The foot joins a robot arm to its bench and must pass on 435 N m, tipping or twisting, in dusty, splashed surroundings; 5,000 are needed a year. Measured from the bench and the arm's vertical axis, a joint flange 136.9 mm across enters from above, from 99.3 mm down to 85.3 mm, with ten radial M5 threads at 92.3 mm height, the first at 18°, and a rubber band 14.8 mm wide and 143.8 mm in bore is to cover their screws. The bench has four M8 threads on a 170 mm circle at 45° and its quarter turns, and 8 mm dowels at 0° and 180° on that circle; a supply socket with an M16 x 1.5 shank, 14 mm long, enters at 90° and earths the foot through its shell, its wires rise inside, and a 1.5 mm cover, 155.4 mm across, closes the underside over a 2 mm foam ring of 136 to 143.4 mm, held by four M3 screws on a 149 mm circle at 22.5° and its quarter turns.

A wide base, a narrow top and an open middle suit a forged ring, turned inside and out. I choose 6061-T6, anodised against splashes. Anodising insulates, so the socket's thread and flat are masked and stay bare for the earth.

The skirt is 190 mm across, just enough to enclose the bolt heads. Tipping about its rim loads the farthest bolt with 435 × 0.18 / 0.0506 = 1.55 kN, where 0.0506 m² is the sum of the squared bolt distances. That is light work for M8.

Each bolt stands in a milled pocket that flares outward, so it can enter from the side. Its seat is sunk 7 mm into the 20 mm skirt, so an M8 x 25 bolt reaches 12 mm into the bench. One dowel seat is round and the other a 10 mm radial slot, which forgives the dowels' spacing.

Above the skirt a cone with 15 mm blends leads to a neck 147 mm across. The top is bored to 137 mm, with countersunk screw holes in the band's 145 mm seat. A recess underneath takes cover and foam, and the socket seals on a milled flat.

CAD program (FreeCAD, mm):

```python
"""Foot."""

import math
import FreeCAD as App
import Part
from FreeCAD import Vector

SHOULDER_HEIGHT = 180.7
PITCH = {2: 0.4, 3: 0.5, 4: 0.7, 5: 0.8, 6: 1, 8: 1.25}
CLEAR = {2: 2.4, 3: 3.4, 4: 4.5, 5: 5.5, 6: 6.6, 8: 8.5}
SUNK_HEAD = {3: (6.72, 1.86), 4: (8.96, 2.48), 5: (11.2, 3.1)}
LEAD = 0.4  # lead-in chamfer
SEAM_SINK = 0.3  # seam screws under the band's seat
GASKET_SEATED = 1.35

# The large joint
R = 74.5  # barrel
OUT = 81.4  # port axis to the output seam
BAND = 15
RIM = 4  # wall under the band
M = 5  # thread of the seam screws
SCREWS = 10
SEAT_R = R - 2
PORT_R = SEAT_R - RIM
SPIGOT = BAND - 1

FOOT_R, FOOT_SKIRT, FOOT_CONE = 95, 20, 80
FOOT_HEIGHT = SHOULDER_HEIGHT - OUT
FOOT_PCR = 85
FOOT_DOWEL, FOOT_SLOT, DOWEL_DEPTH = 8, 10, 9  # one 8 H7 seat and one radial slot
POCKET_R, POCKET_FLARE, BOLT_SEAT, BOLT_SINK, FOOT_BLEND = 8.5, 45, 14, 7, 15
COVER_R = 78
COVER_DEPTH = 4
COVER_PCR = 74.5
COVER_SEAL = (69, 72)
SOCKET_HEIGHT, SOCKET_FACE, SOCKET_SEAT = 17, 92, 24


def polar(r, angle):
    return r * math.cos(math.radians(angle)), r * math.sin(math.radians(angle))


def circle_of(r, count, start=0):
    return [polar(r, start + 360 * k / count) for k in range(count)]


class Round(float):
    """The radius of a corner, where a plain number is a chamfer."""


def corner_points(before, here, after):
    """Where the chamfer or the arc of a corner begins and ends, with the middle of an arc between them."""
    corner = Vector(here[0], 0, here[1])
    if len(here) == 2:
        return [corner]
    ways = [(Vector(other[0], 0, other[1]) - corner).normalize() for other in (before, after)]
    if not isinstance(here[2], Round):
        return [corner + way * here[2] for way in ways]
    radius, half = float(here[2]), ways[0].getAngle(ways[1]) / 2
    start, end = [corner + way * (radius / math.tan(half)) for way in ways]
    inward = (ways[0] + ways[1]).normalize()
    return [start, corner + inward * (radius / math.sin(half) - radius), end]


def neighbours(corners):
    return zip(corners[-1:] + corners[:-1], corners, corners[1:] + corners[:1])


def section(corners):
    """The half section of a round piece, from (r, z) corners; a third number breaks that corner."""
    points = [corner_points(*three) for three in neighbours(corners)]
    edges = []
    for here, following in zip(points, points[1:] + points[:1]):
        if len(here) == 3:
            edges.append(Part.Arc(*here).toShape())
        elif len(here) == 2:
            edges.append(Part.LineSegment(*here).toShape())
        edges.append(Part.LineSegment(here[-1], following[0]).toShape())
    return Part.Face(Part.Wire(edges))


def drill(shape, spots, z, d, depth):
    """Holes from the level z, upward if depth is positive."""
    return shape.cut([Part.makeCylinder(d / 2, abs(depth), Vector(x, y, min(z, z + depth))) for x, y in spots])


def tap(shape, spots, z, m, depth):
    """Blind threads, drilled two pitches deeper."""
    shape = drill(shape, spots, z, m, depth)
    return drill(shape, spots, z, m - PITCH[m], depth + math.copysign(2 * PITCH[m], depth))


def countersink_seam(shape, top):
    """The radial screws of a seam whose port ends at the level top and looks up."""
    head, height = SUNK_HEAD[M]
    holes, sinks = [], []
    for x, y in circle_of(1, SCREWS, 180 / SCREWS):
        out = Vector(x, y, 0)
        seat = out * (SEAT_R - SEAM_SINK) + Vector(0, 0, top - SPIGOT / 2)
        holes.append(Part.makeCylinder(CLEAR[M] / 2, 2 * RIM + 1, seat - out * (RIM + 0.5), out))
        sinks.append(Part.makeCone(M / 2, head / 2 + 0.5, height + 0.5, seat - out * height, out))
    return shape.cut(holes).cut(sinks)


def foot_outline():
    top = FOOT_HEIGHT
    (inner, outer), ledge = COVER_SEAL, COVER_DEPTH + GASKET_SEATED
    return [(PORT_R, top, LEAD), (SEAT_R, top), (SEAT_R, top - BAND), (R - 1, top - BAND), (R - 1, FOOT_CONE, Round(FOOT_BLEND)), (FOOT_R, FOOT_SKIRT, Round(FOOT_BLEND)),
            (FOOT_R, 0, 0.8), (COVER_R, 0, LEAD), (COVER_R, COVER_DEPTH), (outer, COVER_DEPTH), (outer, ledge), (inner, ledge), (PORT_R - 2.5, top - SPIGOT), (PORT_R, top - SPIGOT)]


def make_slot():
    r, end = FOOT_DOWEL / 2, FOOT_SLOT / 2
    flat = end - r
    wire = Part.Wire([
        Part.LineSegment(Vector(-flat, -r, 0), Vector(flat, -r, 0)).toShape(),
        Part.Arc(Vector(flat, -r, 0), Vector(end, 0, 0), Vector(flat, r, 0)).toShape(),
        Part.LineSegment(Vector(flat, r, 0), Vector(-flat, r, 0)).toShape(),
        Part.Arc(Vector(-flat, r, 0), Vector(-end, 0, 0), Vector(-flat, -r, 0)).toShape(),
    ])
    return Part.Face(wire).extrude(Vector(0, 0, DOWEL_DEPTH)).translated(Vector(-FOOT_PCR, 0, 0))


def make_pockets():
    (x, y), (dx, dy) = polar(POCKET_R, 90 + POCKET_FLARE), polar(30, POCKET_FLARE)
    low, low_out = Vector(x, -y, 0), Vector(x + dx, -y - dy, 0)
    high, high_out = Vector(x, y, 0), Vector(x + dx, y + dy, 0)
    wire = Part.Wire([
        Part.LineSegment(low, low_out).toShape(),
        Part.LineSegment(low_out, high_out).toShape(),
        Part.LineSegment(high_out, high).toShape(),
        Part.Arc(high, Vector(-POCKET_R, 0, 0), low).toShape(),
    ])
    pocket = Part.Face(wire).extrude(Vector(0, 0, FOOT_CONE - FOOT_SKIRT))
    pockets = []
    for angle in (45, 135, 225, 315):
        place = App.Placement(Vector(*polar(FOOT_PCR, angle), FOOT_SKIRT), App.Rotation(Vector(0, 0, 1), angle))
        pockets.append(pocket.transformed(place.toMatrix()))
    return pockets


def make_foot():
    foot = section(foot_outline()).revolve(Vector(0, 0, 0), Vector(0, 0, 1), 360)
    foot = drill(foot, [(FOOT_PCR, 0)], 0, FOOT_DOWEL, DOWEL_DEPTH)
    foot = foot.cut(make_slot())
    rims = [e for e in foot.Edges if abs(e.CenterOfMass.z) < 0.01 and e.Length < FOOT_PCR]
    foot = foot.makeChamfer(LEAD, rims)
    foot = drill(foot, [(FOOT_PCR, 0)], 0, FOOT_DOWEL - 0.2, DOWEL_DEPTH + 1)
    foot = foot.cut(make_pockets())
    foot = drill(foot, circle_of(FOOT_PCR, 4, 45), 0, CLEAR[8], FOOT_SKIRT)
    foot = drill(foot, circle_of(FOOT_PCR, 4, 45), FOOT_SKIRT, BOLT_SEAT, -BOLT_SINK)
    foot = tap(foot, circle_of(COVER_PCR, 4, 22.5), COVER_DEPTH, 3, 8)
    foot = countersink_seam(foot, FOOT_HEIGHT)
    socket = Vector(0, SOCKET_FACE, SOCKET_HEIGHT)
    foot = foot.cut(Part.makeCylinder(SOCKET_SEAT / 2, 5, socket, Vector(0, 1, 0)))
    foot = foot.cut(Part.makeCylinder(8, 26, socket, Vector(0, -1, 0)))  # M16 x 1.5
    return foot.removeSplitter()


result = make_foot()
Part.show(result)
```
